This part carries the coil of a miniature solenoid valve and holds its two terminals. Measure heights from the face of the magnetic ring at the terminal end.

- A second magnetic face lies at 14.4 mm; the part fills the space between them.
- A Ø2.3 mm steel tube and core pass through the middle. The shell round the part has a 5.6 mm bore.
- The ring is Ø5.5 mm, with a 120° sector missing round the terminals.
- Two Ø0.7 mm terminals stand on a 2 mm radius, 2.54 mm apart.
- Wire is wrapped 0.5 mm high round each terminal where it leaves the part. These joints must stay off the ring.
- The coil has 300 turns of wire, 0.14 mm over its enamel. It must stay within Ø5.0 mm, with both ends finishing at the terminals.
- Epoxy injected from the terminal end must reach the coil.
- The coil may reach 100 °C, and the terminals are soldered in place.
- 3,000 a year.

Soldering heat beside thin walls points to PEEK, and 3,000 a year with this shape to injection moulding. Two slides core the bore. It is 2.45 mm at mid-length and opens at 0.5° toward both ends, so it clears the 2.3 mm tube everywhere.

The barrel is Ø3.7 mm, with a wall of about 0.6 mm. Four layers at 0.15 mm pitch bring the coil to Ø4.9 mm. Each layer of 75 turns takes 11.25 of the 11.3 mm between cheeks, and an even number of layers returns the wire to the terminal end.

There a 1 mm slot through the 1.7 mm base passes both leads and lets epoxy up to the coil. A half-round foot, 0.8 mm high, stands on the closed side of the ring and leaves 0.3 mm under the 0.5 mm joints. Terminal holes are Ø0.8 mm and 1.1 mm deep. A flat on the base's rim keeps the gate's vestige off the shell.

The model, in OpenSCAD:

```openscad
// Bobbin.

$fn = 96;

SHELL_L = 22.7;
SHELL_Z = 14.7;
CAP_T = 0.5;
BUSH_L = 7.2;
WASHER_T = 1.2;
POTTING_DEPTH = 0.4;
DRAFT = 0.5;  // in the bobbin's bore
BOBBIN_BORE = 2.45;
BOBBIN_D = 5.5;
BARREL_D = 3.7;  // walls thick enough to mould
CHEEK_T = 0.6;
FOOT_H = 0.8;
BASE_T = 1.7;
PIN_HOLE = 0.8;
PIN_SUNK = 1.1;
SLOT_W = 1;
GATE_FLAT_AT = 2.2;  // keeps the gate's vestige off the shell
GATE_FLAT_H = 1.1;
PIN_PITCH = 2.54;
PIN_CIRCLE_R = 2;
PIN_ANGLE = asin(PIN_PITCH / 2 / PIN_CIRCLE_R);
BUSH_TOP = SHELL_Z + SHELL_L + CAP_T;
BUSH_Z = BUSH_TOP - BUSH_L;
WASHER_Z = SHELL_Z + POTTING_DEPTH;
BOBBIN_Z = WASHER_Z + WASHER_T;
BOBBIN_L = BUSH_Z - BOBBIN_Z;
WINDING_FROM = FOOT_H + BASE_T;
WINDING_L = BOBBIN_L - CHEEK_T - WINDING_FROM;
eps = 0.01;

// the half-round foot keeps the solder joints off the flux washer
module foot() {
    linear_extrude(FOOT_H + eps)
        intersection() {
            circle(d = BARREL_D);
            translate([-BARREL_D, -BARREL_D])
                square([BARREL_D, 2 * BARREL_D]);
        }
}

module base() {
    difference() {
        translate([0, 0, FOOT_H])
            linear_extrude(BASE_T)
                difference() {
                    circle(d = BOBBIN_D);
                    // slot for the two leads
                    translate([BARREL_D / 2, -SLOT_W / 2])
                        square([BOBBIN_D, SLOT_W]);
                }
        translate([-BOBBIN_D / 2, GATE_FLAT_AT, FOOT_H - eps])
            cube([BOBBIN_D, BOBBIN_D, GATE_FLAT_H + eps]);
    }
}

// narrowest at mid-length, drafted towards both ends
module bore() {
    half_l = BOBBIN_L / 2 + eps;
    end_r = BOBBIN_BORE / 2 + half_l * tan(DRAFT);
    translate([0, 0, BOBBIN_L / 2])
        rotate_extrude()
            polygon([
                [0, -half_l],
                [end_r, -half_l],
                [BOBBIN_BORE / 2, 0],
                [end_r, half_l],
                [0, half_l]
            ]);
}

module pin_holes() {
    for (side = [1, -1])
        rotate([0, 0, side * PIN_ANGLE])
            translate([PIN_CIRCLE_R, 0, FOOT_H - eps])
                cylinder(d = PIN_HOLE, h = PIN_SUNK + eps);
}

module bobbin() {
    difference() {
        union() {
            foot();
            base();
            translate([0, 0, WINDING_FROM - eps])
                cylinder(d = BARREL_D, h = WINDING_L + 2 * eps);
            translate([0, 0, BOBBIN_L - CHEEK_T])
                cylinder(d = BOBBIN_D, h = CHEEK_T);
        }
        bore();
        pin_holes();
    }
}

bobbin();
```
